On top of a servo's gearbox, 70 mm square, lies a small shelf that ties it to an upright bracket plate. The gearbox has an M8 thread in the middle of its top, 40 mm from its mounting face, and is bolted by that face to a motor plate. The bracket plate stands parallel to the motor plate, 68 mm in front of it. Beside the gearbox is a bearing housing whose flank is 42 mm from the M8 thread. To tension its belt, the gearbox slides 2 mm either way, toward the housing or away from it. The servo weighs 6 kg and is shaken along with a carriage at up to 6 m/s². Yearly need: 120.

The load is small: 6 kg weighs 60 N and shakes with another 36 N. Stiffness and adjustment matter more, so this is a flat S355 plate, 8 mm thick, laser-cut and welded to the bracket plate along one edge.

It is 67 mm long between the two upright plates. That leaves 1 mm to the motor plate, so the shelf never stops the bracket from seating. Toward the housing it also ends 1 mm short. Its width is 79 mm, enough to cover the gearbox.

The bolt hole is a slot, 9 mm wide and 13 mm long, pointing toward the housing. This gives an M8 bolt the 2 mm of belt adjustment each way. Once the belt is tight, the bolt clamps the gearbox up against the shelf. The slot is symmetrical through the thickness, so the plate can be turned over for a drive of the other hand.

CAD program (FreeCAD, mm):

```python
"""Bracket shelf.

X runs from the motor plate, which meets the gearbox's mounting face at x = -25, to the bracket plate at x = 43.
y = 0 is the axis of the bearing housing, whose flank is at y = -80; z = 0 is the middle of the shelf's thickness.
The gearbox's M8 thread is at x = 15, y = -122.
"""

import math
import FreeCAD as App
import Part
from FreeCAD import Vector

HOUSING_BACK = -25
HOUSING_FRONT = 43
HOUSING_Y = 80
WING_TIP = -160
WING_SHELF_T = 8
BELT_CENTRES = 125
GEARBOX_L = 80
BELT_SLOPE = 12
BELT_TAKE_UP = 2  # the motor slides this far each way
SERVO_X = HOUSING_BACK + GEARBOX_L / 2
CLEAR = {4: 4.5, 5: 5.5, 6: 6.6, 8: 9, 10: 11, 12: 13.5, 14: 16, 20: 22}


def sin(degrees):
    return math.sin(math.radians(degrees))


def cos(degrees):
    return math.cos(math.radians(degrees))


def reach(a, length, angle):
    return a[0] + length * cos(angle), a[1] + length * sin(angle)


def slot(centre, width, length, z):
    """A face at height z, long in y."""
    x, y = centre
    r = width / 2
    h = (length - width) / 2
    a, b = Vector(x + r, y - h, z), Vector(x + r, y + h, z)
    c, d = Vector(x - r, y + h, z), Vector(x - r, y - h, z)
    edges = [
        Part.LineSegment(a, b).toShape(),
        Part.Arc(b, Vector(x, y + h + r, z), c).toShape(),
        Part.LineSegment(c, d).toShape(),
        Part.Arc(d, Vector(x, y - h - r, z), a).toShape(),
    ]
    return Part.Face(Part.Wire(edges))


GEARBOX_AT = reach((0, 0), BELT_CENTRES, 180 + BELT_SLOPE)
WING_IN, WING_BACK = -HOUSING_Y - 1, HOUSING_BACK + 1

plate = Part.makeBox(HOUSING_FRONT - WING_BACK, WING_IN - WING_TIP, WING_SHELF_T, Vector(WING_BACK, WING_TIP, -WING_SHELF_T / 2))
opening = slot((SERVO_X, GEARBOX_AT[0]), CLEAR[8], CLEAR[8] + 2 * BELT_TAKE_UP, -WING_SHELF_T / 2 - 1)
plate = plate.cut(opening.extrude(Vector(0, 0, WING_SHELF_T + 2)))

result = plate
Part.show(result)
```
